This part closes the front of a small underwater thruster and holds its shaft. Distances run forward from the motor flange's flat face.

- Can: bore 46 mm to 6.7, opening to 48 at 9.5; mouth at 17, outside 52. Four M3 screws, 90 degrees apart at 12, reach in to radius 17. Seal with a 42 x 2 O-ring.
- A duct sleeve, bore 52.3, surrounds everything up to 21.
- Flange hub, 18.94 mm across, ends at 16; two 19 x 6 bearings follow to 28, then an 11 mm clip, 0.7 thick.
- Two M4 cap heads (7 across, 4 high) stand on the flange at radius 14.5, opposite each other, in line with two of the M3 screws. Hold them against 0.46 N m.
- Two 6 x 16 x 7 lip seals; shaft 6.9 mm to 30, then 6.
- Propeller hub, 24 mm across, starts at 47.5.
- Thrust 23 N either way; fresh water to 15 m.
- Ten a year.

Bearings and seals must share one axis, so I turn the nose from 6061-T6 bar and anodise it black. A 19 mm bore, 28 mm deep, takes the hub and both bearings and ends in a shoulder that holds them when the shaft pulls forward. A 15.5 mm recess beyond it clears the clip. From the front, a 16 mm bore 14.5 mm deep takes both seals.

The O-ring groove is 42.8 mm across, which leaves 1.6 mm for the 2 mm cord: a 20 % squeeze. It sits 4.5 mm from the flange, behind the M3 screws, so their holes stay on the wet side. They are blind and stop 5.5 mm short of the bearing bore.

Two pockets, 7.4 mm across and 4.5 deep, fit over the motor screws' heads. At peak torque each head pushes with 0.46 / 0.029 = 16 N.

Outside, a rounded cone runs from 52 down to 24 mm and ends 1 mm short of the propeller hub, leading water into the blades.

The part in build123d (millimetres):

```python
"""Thruster nose. Carries both bearings and both lip seals, with grease between the lips; the motor screws' heads stand in two pockets and take its torque.
z runs forward from the tail of the motor can; the motor flange's flat face is at z = 89."""

from build123d import *

PITCH = {3: 0.5, 4: 0.7, 5: 0.8, 6: 1, 8: 1.25, 12: 1.5}
CAN_D = 52
CAN_L = 106
CAN_MOUTH = 46
CAN_RELIEF = 48
CAN_RELIEF_Z = 98.5
MOTOR_Z = 83
MOTOR_SCREW_R = 14.5
FLANGE_T, HUB_BORE = 6, 15.5
NOSE_Z = MOTOR_Z + FLANGE_T
BEARING_D = 19
BEARING_W = 6
BEARING_Z = 105
SHAFT_WAY = 8
CLIP_Z = BEARING_Z + 2 * BEARING_W
SEAL_D = 16
SEAL_Z = 121
NOSE_END = 135.5
NOSE_TIP_D = 24
NOSE_GROOVE_Z = 93.5
NOSE_GROOVE_W = 2.65
NOSE_GROOVE_D = 42.8
NOSE_SCREW_Z, NOSE_TAP, KEY_POCKET_D, KEY_POCKET_H = 101, 8, 7.4, 4.5
SLEEVE_END = 110
NOSE_SPIGOT = [(CAN_MOUTH / 2 - 0.55, NOSE_Z), (CAN_MOUTH / 2 - 0.05, NOSE_Z + 1.4), (CAN_MOUTH / 2 - 0.05, CAN_RELIEF_Z - 0.5),
               (CAN_RELIEF / 2 - 0.1, CAN_RELIEF_Z + 0.5), (CAN_RELIEF / 2 - 0.1, CAN_L), (CAN_D / 2, CAN_L), (CAN_D / 2, SLEEVE_END)]
NOSE_CONE = [(CAN_D / 2, SLEEVE_END), (NOSE_TIP_D / 2, NOSE_END, -45)]
NOSE_SEAL_SEAT = [(SEAL_D / 2 + 0.4, NOSE_END), (SEAL_D / 2, NOSE_END - 1), (SEAL_D / 2, SEAL_Z), (SHAFT_WAY / 2, SEAL_Z)]
NOSE_BEARING_SEAT = [(SHAFT_WAY / 2, CLIP_Z + 1.5), (HUB_BORE / 2, CLIP_Z + 1.5), (HUB_BORE / 2, CLIP_Z), (BEARING_D / 2, CLIP_Z),
                     (BEARING_D / 2, NOSE_Z + 0.4), (BEARING_D / 2 + 0.4, NOSE_Z)]


def square(pitch_x, pitch_y):
    return [(x * pitch_x / 2, y * pitch_y / 2) for x, y in ((-1, -1), (1, -1), (1, 1), (-1, 1))]


def drill_depth(d, tap):
    return tap + 2 * PITCH[d]


def tap_hole(d, depth):
    """A blind thread at each of the present locations, with the tap drill's run-out under it."""
    CounterBoreHole((d - PITCH[d]) / 2, d / 2, depth, depth=drill_depth(d, depth))


def section(*points, plane=Plane.XZ):
    """The face inside an outline of lines and arcs."""
    with BuildSketch(plane) as face:
        with BuildLine():
            for a, b in zip(points, (*points[1:], points[0])):
                if len(b) == 3:
                    RadiusArc(a[:2], b[:2], b[2])
                elif a[:2] != b:
                    Line(a[:2], b)
        make_face()
    return face.sketch


def band(inner_d, outer_d, z, width):
    """The section of a ring or groove that is centred on z."""
    return section(*[((inner_d + outer_d) / 4 + r, z + h) for r, h in square((outer_d - inner_d) / 2, width)])


def radial(radius, z, angle):
    """A place on a cylinder, facing outward."""
    return Rot(0, 0, angle) * Pos(radius, 0, z) * Rot(0, 90, 0)


NOSE_SCREW_ANGLES = (0, 90, 180, 270)
MOTOR_SCREWS = [(x, 0) for x in (-MOTOR_SCREW_R, MOTOR_SCREW_R)]

with BuildPart() as nose:
    revolve(section(*NOSE_SPIGOT, *NOSE_CONE, *NOSE_SEAL_SEAT, *NOSE_BEARING_SEAT), Axis.Z)
    revolve(band(NOSE_GROOVE_D, CAN_MOUTH, NOSE_GROOVE_Z, NOSE_GROOVE_W), Axis.Z, mode=Mode.SUBTRACT)
    with Locations(*[(x, y, NOSE_Z) for x, y in MOTOR_SCREWS]):
        Hole(KEY_POCKET_D / 2, KEY_POCKET_H)
    with Locations(*[radial(CAN_RELIEF / 2, NOSE_SCREW_Z, a) for a in NOSE_SCREW_ANGLES]):
        tap_hole(3, NOSE_TAP)

result = nose.part
```
